Rain must not get between a robot's hull and its flat aluminium lid.

Requirements:
- Seal on a frame 466 × 740 mm outside and 20 mm wide. The frame is welded and not machined.
- The lid stands 4 mm above the frame, on fourteen round spacers of 10 mm diameter with M6 screws through them.
- Spacers, from the frame's centre: x ±223 at y 0, ±170 and ±340; x ±75 at y ±360.
- The spacers carry the lid's load; the seal carries none.
- The lid comes off for service and must seal again.
- IP55, outdoors.
- One per robot, 120 a year.

The gap is fixed at 4 mm, so the seal's free thickness decides how hard it presses. I take 6 mm closed-cell EPDM foam, squeezed by a third. That leaves it room to follow an uneven welded frame, and closed cells don't soak up water.

It is one closed ring, with no joint to leak. It covers the frame's full 20 mm, so 5 mm of foam remains on either side of each 10 mm spacer hole. The holes fit round the spacers.

Laser cutting needs no die, which suits 120 a year. The ring is glued to the lid, so it comes off with it and goes back in the same place.

The part in CadQuery (millimetres):

```python
"""Deck gasket. The frame's centre lies at x = 0, y = -41.5, not at the origin."""

import cadquery as cq

HULL_HALF = 236
HULL_T = 3
BELLY_T = 2.5
HULL_FRONT = -414
INSIDE = HULL_HALF - HULL_T
RIM_W = 20
RIM_LONG = 740
LEDGE_Y = HULL_FRONT + BELLY_T + RIM_LONG
GASKET_T = 6
DECK_SPACER_D = 10
DECK_Y = LEDGE_Y - RIM_LONG / 2
DECK_L = RIM_LONG
DECK_W = 2 * INSIDE
RIM_LONG_HOLES, RIM_SHORT_HOLES = [-340, -170, 0, 170, 340], [-75, 75]
DECK_HOLES = [(s * (INSIDE - RIM_W / 2), DECK_Y + y) for s in (1, -1) for y in RIM_LONG_HOLES] + [
    (x, DECK_Y + s * (DECK_L - RIM_W) / 2) for s in (1, -1) for x in RIM_SHORT_HOLES]

plate = (
    cq.Workplane("XY", origin=(0, DECK_Y, 0))
    .rect(DECK_W, DECK_L)
    .extrude(GASKET_T)
    .edges("|Z")
    .fillet(6)
)
opening = (
    cq.Workplane("XY", origin=(0, DECK_Y, 0))
    .rect(DECK_W - 2 * RIM_W, DECK_L - 2 * RIM_W)
    .extrude(GASKET_T)
    .edges("|Z")
    .fillet(3)
)
holes = cq.Workplane("XY").pushPoints(DECK_HOLES).circle(DECK_SPACER_D / 2).extrude(GASKET_T)

result = plate.cut(opening).cut(holes)
```
